This part closes a toy robot's hull from below, houses three AA cells (14.5 by 50.5 mm at most) side by side and carries the running gear; 100,000 a year. With x from the middle, y rearward and z up from the ground, it fills an opening 57 mm wide from y −72 to 44.5 at z 14, meets pilot bosses at (±22.5, −65.5 and 35.6, 24), guides a swivelling drum 32 mm across at y −50, and holds a 3 mm axle at y 41.3, z 8.5, whose wheels (centred at x ±39, hubs from ±27.3) push up with 16 N each under a leaning child. A gearbox stands at (−21, −36.2 and −8, 31), a circuit board at (±14.5, 39.7, 28), and the battery door's M2.5 screw needs a steel nut at y 33.6, z 10.5 that a screwdriver cannot push out. The door's other end hooks in by two tabs, 5.8 mm wide and 1.5 mm thick, at x ±14, z 5.5 to 7. A slide switch of 12.7 × 6.9 mm sits at (−22.8, −47.5) with its lever pointing down through the floor, and a loudspeaker 28 mm across stands upright over the cells at y 24.

One ABS moulding does all this, in a tool that opens vertically. The plate is 1.5 mm thick. The cells lie in a bay 44.8 mm wide and 57.3 mm long, which leaves 6.8 mm of length for contacts and springs. A collar of 16.5 mm radius gives the drum 0.5 mm of play.

The axle's stirrups would normally need slides. Here the inner stretch of each is open above, through a window in the plate, and the outer stretch is open below, so the two mould halves form them. The outer stretch takes the wheel's push: 16 N on 3 × 4.5 mm is 1.2 MPa on average.

Towers rise to the hull's bosses, with screw wells from below. The nut is pressed into a hexagonal pocket from above. A hot punch then folds the pocket's rim over two of its corners, 1.8 mm thick, and leaves a 3 mm slot for the screw's end.

The part in CadQuery (millimetres):

```python
"""Floor. The pocket's rim is heat-staked over two corners of the nut, which then takes the push of the screwdriver."""

import math
import cadquery as cq

WALL = 1.5
DRAFT = 1
RIB_DRAFT = 0.6
SHUT_OFF = 3  # the lean of notches and windows, where the mould's halves shut on each other
FILLET, RIB_FILLET = 0.8, 0.4  # inside corners between walls, and at the roots of ribs
SCREW, PILOT, PASS, HEAD_ROOM, BOSS, TOWER = 2.3, 1.9, 2.6, 5, 4.6, 7.6  # tapping screws and their bosses
BASE_Z = 14
NOSE_Y = -73.5
TAIL_Y = 46
HULL_X = 30
FLOOR_TOP = BASE_Z + WALL
FLOOR_SCREWS, TOWER_TOP = [(x, y) for x in (-22.5, 22.5) for y in (-65.5, 35.6)], 24
CELL_PITCH = 15
BAY_X, BAY_Y, BAY_MID, BAY_RIM, BAY_TOP = 22.4, 28.65, 0.5, 7, 24
PLATE_T = 0.5
PLATE_BACK = 1
PLATE_HALF = 6.1
PLATE_LIP = 0.7
TAG_X, TAG_W, TAG_L, TAG_BEND = 2.8, 3, 2.8, 0.3
DOOR_SCREW_Y = 33.6
DOOR_TAB_X = 14
DOOR_SCREW = 2.5
NUT_FLATS, NUT_H, NUT_Z, NUT_BOSS = 5, 2, 10.5, 8.2  # ISO 4032 M2.5
STAKE_D, STAKE_GAP, STAKE_DEPTH = 7.2, 3, 1.2  # the hot punch that shuts the nut in; its middle blade keeps the screw's way open
LOOP_HALF, LOOP_LOW, LOOP_GAP, LOOP_REACH = 4.7, 3.8, 0.6, 3
IDLER_Y = 41.3
IDLER_R = 8.5
IDLER_AXLE = 3
LUG_IN, LUG_MID, LUG_X, LUG_HALF = 18, 22.5, 27, 2.8
SWITCH_AT = (-22.8, -47.5)
SWITCH_L = 12.7
SWITCH_W = 6.9
SPEAKER_D, SPEAKER_Y, SPEAKER_RIM = 28, 24, 1.1
BOARD_AT = (0, 34.5, 28)
BOARD_HOLES = [(-14.5, 5.2), (14.5, 5.2)]
TURRET_Y = -50
TURRET_R = 16
TURRET_PLAY = 0.5
COLLAR_LOW = 6
BOX_LOW = 24.6
BOX_LUGS = (-36.2, -8)
BOX_LUG_X = -21
BOX_LUG_Z = 31
FAR = 300


def slope(degrees):
    return math.tan(math.radians(degrees))


def block(x0, x1, y0, y1, z0, z1):
    corner = (min(x0, x1), min(y0, y1), min(z0, z1))
    return cq.Workplane("XY", origin=corner).box(abs(x1 - x0), abs(y1 - y0), abs(z1 - z0), centered=False)


def post(d, x, y, root, tip, draft):
    """A round boss or core pin, d across at its tip and wider towards its root by the draft."""
    length = abs(tip - root)
    way = cq.Vector(0, 0, 1 if tip > root else -1)
    return cq.Workplane(obj=cq.Solid.makeCone(d / 2 + length * slope(draft), d / 2, length, cq.Vector(x, y, root), way))


def prism(x0, x1, y0, y1, start, end, draft):
    """A rectangle extruded along Z; by the draft it narrows from start to end."""
    width, length, less = abs(x1 - x0), abs(y1 - y0), 2 * abs(end - start) * slope(draft)
    return (
        cq.Workplane("XY", origin=((x0 + x1) / 2, (y0 + y1) / 2, start))
        .rect(width, length)
        .workplane(offset=end - start)
        .rect(width - less, length - less)
        .loft(ruled=True)
    )


def rib(x0, x1, y0, y1, tip, root):
    """A rib or a core that has this outline at its tip and thickens towards its root."""
    return prism(x0, x1, y0, y1, tip, root, -RIB_DRAFT)


def turned(profile, origin):
    """A solid of revolution about Z from points (radius, height)."""
    return cq.Workplane("XZ", origin=origin).polyline(profile).close().revolve(360, (0, 0), (0, 1))


def pilot(x, y, z, depth):
    """The cored hole for a tapping screw, with its lead-in."""
    tip = PILOT / 2 - (depth - 0.5) * slope(RIB_DRAFT)
    return turned([(0, 0), (SCREW / 2 + 0.1, 0), (PILOT / 2, -0.5), (tip, -depth), (0, -depth)], (x, y, z))


def screw_well(x, y, z, depth, through=WALL + 3):
    """The room for a screw's head and the driver, from its seat downward, and the hole above it."""
    mouth = HEAD_ROOM / 2 + depth * slope(RIB_DRAFT)
    return turned([(0, through), (PASS / 2, through), (PASS / 2, 0), (HEAD_ROOM / 2, 0), (mouth, -depth), (0, -depth)], (x, y, z))


PLATE_Y = BAY_Y - PLATE_BACK - PLATE_T
DOOR_FRONT = BAY_MID - BAY_Y - WALL
IDLER_SLOT = IDLER_AXLE / 2 + 0.1


def bay(wall):
    """The battery bay, widest at its mouth; with wall, its room."""
    x, y = BAY_X + WALL - wall, BAY_Y + WALL - wall
    return rib(-x, x, BAY_MID - y, BAY_MID + y, BAY_TOP - wall, BASE_Z if wall == 0 else BAY_RIM - 4)


def loop_body(s, half, low, high):
    """A loop for one of the door's tabs, or the window in it: it hangs on the bay's front wall, and below the rim stands clear of the door."""

    def face(z):
        return DOOR_FRONT - (BAY_TOP - z) * slope(RIB_DRAFT), z

    def back(z):
        return DOOR_FRONT - LOOP_GAP + (z - LOOP_LOW) * slope(SHUT_OFF), z

    front = DOOR_FRONT - LOOP_REACH - (low - LOOP_LOW) * slope(SHUT_OFF)
    behind = (
        cq.Workplane("YZ", origin=(-HULL_X, 0, 0))
        .polyline([back(0), (FAR, 0), (FAR, BAY_TOP), face(BAY_TOP), face(BAY_RIM), back(BAY_RIM)])
        .close()
        .extrude(2 * HULL_X)
    )
    return prism(s * DOOR_TAB_X - half, s * DOOR_TAB_X + half, front, BAY_MID, low, high, -SHUT_OFF).cut(behind)


def lug_zone(s, inner, outer):
    """A stretch along the idler axle; inner and outer are each a place on the axle and the way that this end leans as it rises."""

    def at(x, way, z):
        return s * (x + way * (z - IDLER_R) * slope(SHUT_OFF)), z

    return (
        cq.Workplane("XZ")
        .polyline([at(*inner, 0), at(*outer, 0), at(*outer, BAY_TOP), at(*inner, BAY_TOP)])
        .close()
        .extrude(-FAR)
    )


def axle_slot(z0, r0, z1, r1):
    """A slot for the idler axle, right across the hull, round two circles (height, radius)."""
    up = (r0 - r1) / (z1 - z0)
    out = math.sqrt(1 - up**2)
    return (
        cq.Workplane("YZ", origin=(-HULL_X, IDLER_Y, 0))
        .moveTo(r0 * out, z0 + r0 * up)
        .lineTo(r1 * out, z1 + r1 * up)
        .threePointArc((0, z1 + r1), (-r1 * out, z1 + r1 * up))
        .lineTo(-r0 * out, z0 + r0 * up)
        .threePointArc((0, z0 - r0), (r0 * out, z0 + r0 * up))
        .close()
        .extrude(2 * HULL_X)
    )


def nut_pocket():
    """The nut is pressed down this hexagon on to its floor."""
    corners = 2 * (NUT_FLATS - 0.04) / math.sqrt(3)
    rise = FLOOR_TOP + FILLET - NUT_Z - NUT_H
    funnel = (
        cq.Workplane("XY", origin=(0, DOOR_SCREW_Y, NUT_Z + NUT_H))
        .polygon(6, corners)
        .workplane(offset=rise)
        .polygon(6, corners + 4 * rise * slope(3) / math.sqrt(3))
        .loft(ruled=True)
    )
    return cq.Workplane("XY", origin=(0, DOOR_SCREW_Y, NUT_Z)).polygon(6, corners).extrude(NUT_H).union(funnel)


def inner_edges(faces):
    return [edge for face in faces.vals() for foot in face.innerWires() for edge in foot.Edges()]


front, back, (sx, sy) = BAY_MID - BAY_Y - WALL - 0.25, BAY_MID + BAY_Y + WALL + 0.25, SWITCH_AT
floor = (
    cq.Workplane("XY", origin=(0, (NOSE_Y + TAIL_Y) / 2, BASE_Z))
    .rect(2 * (HULL_X - WALL - 0.15), TAIL_Y - NOSE_Y - 2 * (WALL + 0.25))
    .extrude(WALL)
    .edges("|Z")
    .fillet(1)
)
floor = floor.union(post(2 * (TURRET_R + TURRET_PLAY + 1.4), 0, TURRET_Y, BASE_Z, COLLAR_LOW, DRAFT))
floor = floor.union(bay(0))
floor = floor.union(prism(-BAY_X - WALL - 0.25, BAY_X + WALL + 0.25, front, back, BASE_Z, BAY_RIM, RIB_DRAFT))
nut_boss = (
    cq.Workplane("XY", origin=(0, (back - WALL + DOOR_SCREW_Y) / 2, BASE_Z))
    .slot2D(DOOR_SCREW_Y - back + WALL + NUT_BOSS, NUT_BOSS, 90)
    .extrude(BAY_RIM - BASE_Z, taper=RIB_DRAFT)
)
floor = floor.union(nut_boss)  # the boss for the door's nut
plate = floor.faces("|Z").filter(lambda f: BASE_Z - 0.1 < f.Center().z < FLOOR_TOP + 0.1)
floor = floor.newObject(inner_edges(plate)).fillet(FILLET)
floor = floor.cut(post(2 * (TURRET_R + TURRET_PLAY), 0, TURRET_Y, COLLAR_LOW, FLOOR_TOP, RIB_DRAFT))

# towers for the hull, bosses for gearbox and board
for x, y in FLOOR_SCREWS:
    floor = floor.union(post(TOWER, x, y, FLOOR_TOP, TOWER_TOP, DRAFT))
for y, low in zip(BOX_LUGS, (FLOOR_TOP, BAY_TOP)):
    floor = floor.union(post(BOSS, BOX_LUG_X, y, low, BOX_LUG_Z, RIB_DRAFT))
for x, y in BOARD_HOLES:
    floor = floor.union(post(BOSS, x, BOARD_AT[1] + y, FLOOR_TOP, BOARD_AT[2], RIB_DRAFT))
for x in (-12.5, 10.5):
    floor = floor.union(rib(x - 2, x + 2, 25.9, 27.1, BOARD_AT[2], BAY_TOP))
floor = floor.union(block(-0.7, 0.7, -26, 4, BAY_TOP, BOX_LOW))

# cradles for the speaker and the switch
for s in (-1, 1):
    floor = floor.union(rib(s * (SPEAKER_D / 2 - 1.5), s * (SPEAKER_D / 2 + 1.6), SPEAKER_Y - SPEAKER_RIM - 1.4, SPEAKER_Y + 1.4, BAY_TOP + 16, BAY_TOP))
floor = floor.cut(prism(-SPEAKER_D / 2 - 0.1, SPEAKER_D / 2 + 0.1, SPEAKER_Y - SPEAKER_RIM - 0.05, SPEAKER_Y + 0.05, BAY_TOP, BAY_TOP + 17, -RIB_DRAFT))
floor = (
    floor.union(rib(sx - SWITCH_W / 2 - 1.4, sx + SWITCH_W / 2 + 1.4, sy - SWITCH_L / 2 - 1.4, sy + SWITCH_L / 2 + 1.4, FLOOR_TOP + 3, FLOOR_TOP))
    .cut(block(sx - SWITCH_W / 2 - 0.1, sx + SWITCH_W / 2 + 0.1, sy - SWITCH_L / 2 - 0.1, sy + SWITCH_L / 2 + 0.1, FLOOR_TOP, FLOOR_TOP + 4))
    .cut(block(sx - 2, sx + 2, sy - 4.5, sy + 4.5, BASE_Z, FLOOR_TOP))
)

# loops for the door's tabs, lugs for the idler axle
for s in (-1, 1):
    lug = rib(0, s * LUG_X, IDLER_Y - LUG_HALF, IDLER_Y + LUG_HALF, IDLER_R - IDLER_SLOT - WALL, BASE_Z)
    floor = floor.union(loop_body(s, LOOP_HALF, LOOP_LOW, BASE_Z))
    floor = floor.union(lug.intersect(lug_zone(s, (LUG_IN, -1), (HULL_X, 0))))
    floor = floor.cut(axle_slot(4, IDLER_SLOT + 0.08, IDLER_R, IDLER_SLOT).intersect(lug_zone(s, (LUG_MID, 1), (HULL_X, 0))))

# where the mould's upper half reaches down through the floor: over the door's loops and the idler axle's stirrups
for s in (-1, 1):
    floor = floor.cut(loop_body(s, LOOP_HALF - WALL, LOOP_LOW + WALL, FLOOR_TOP + FILLET))
    floor = floor.cut(axle_slot(IDLER_R, IDLER_SLOT, FLOOR_TOP + 1, IDLER_SLOT + 0.1).intersect(lug_zone(s, (LUG_IN, -1), (LUG_MID, 1))))

bay_room = bay(WALL).edges().filter(lambda e: abs(e.Center().x) > BAY_X - 1 and e.Center().z > BAY_RIM).fillet(FILLET)
floor = floor.cut(bay_room)

# in the bay: ribs between the cells, and seats for the contact plates, whose tags pass through the roof
roof = BAY_TOP - WALL
for x in (-CELL_PITCH / 2, CELL_PITCH / 2):
    floor = floor.union(rib(x - 0.55, x + 0.55, BAY_MID - 20, BAY_MID + 20, roof - 4.5, roof + 0.5))
ceiling = floor.faces("|Z").filter(lambda f: abs(f.Center().z - roof) < 0.1)
floor = floor.newObject(inner_edges(ceiling)).fillet(RIB_FILLET)


def seat(s, x0, x1, y0, y1):
    return rib(s * x0, s * x1, BAY_MID + s * y0, BAY_MID + s * y1, roof - 8, roof + 0.5)


def tag_way(s, x, reach, z):
    return block(s * (x - TAG_W / 2 - 0.2), s * (x + TAG_W / 2 + 0.2), BAY_MID + s * (PLATE_Y - reach), BAY_MID + s * BAY_Y, z, BAY_TOP + 1)


for s in (-1, 1):
    for x in (-CELL_PITCH, 0, CELL_PITCH):
        floor = floor.union(seat(s, x - 1, x + 1, BAY_Y - PLATE_BACK + 0.1, BAY_Y + 0.5))
    for x, way in ((CELL_PITCH + PLATE_HALF, 1), (CELL_PITCH - PLATE_HALF, -1), (PLATE_HALF, 1), (-CELL_PITCH - PLATE_HALF, -1)):
        floor = floor.union(seat(s, x + way * 0.25, x + way * 1.7, PLATE_Y - PLATE_LIP, BAY_Y + 0.5))
        floor = floor.union(seat(s, x - way * 0.7, x + way, PLATE_Y - PLATE_LIP, PLATE_Y - 0.15))
    for x in (-CELL_PITCH / 2, CELL_PITCH + TAG_X):
        floor = floor.cut(tag_way(s, x, TAG_BEND, roof)).cut(tag_way(s, x, TAG_L + 0.3, BAY_TOP - PLATE_T))

for x, y in FLOOR_SCREWS:
    floor = floor.cut(screw_well(x, y, TOWER_TOP - WALL, TOWER_TOP - BASE_Z))
for y, deep in zip(BOX_LUGS, (14, 7)):
    floor = floor.cut(pilot(BOX_LUG_X, y, BOX_LUG_Z, deep))
for x, y in BOARD_HOLES:
    floor = floor.cut(pilot(x, BOARD_AT[1] + y, BOARD_AT[2], 12))

# the door screw's hole, with a lead-in at each end
r = (DOOR_SCREW + 0.3) / 2
door_bore = turned(
    [(0, BAY_RIM), (r + 0.1, BAY_RIM), (r, BAY_RIM + 0.1), (r, NUT_Z - 0.1), (r + 0.1, NUT_Z), (0, NUT_Z)],
    (0, DOOR_SCREW_Y, 0),
)
floor = floor.cut(nut_pocket()).cut(door_bore)

level = FLOOR_TOP - STAKE_DEPTH


def beside_screw(s, half, low, high):
    return block(s * STAKE_GAP / 2, s * STAKE_D, DOOR_SCREW_Y - half, DOOR_SCREW_Y + half, low, high)


staked = floor
for s in (-1, 1):
    punch = cq.Workplane("XY", origin=(0, DOOR_SCREW_Y, level)).circle(STAKE_D / 2).extrude(STAKE_DEPTH + FILLET)
    staked = staked.cut(punch.intersect(beside_screw(s, NUT_FLATS / 2, level, BAY_TOP)))
    staked = staked.union(nut_pocket().intersect(beside_screw(s, NUT_FLATS, NUT_Z + NUT_H, level)))

result = staked
```
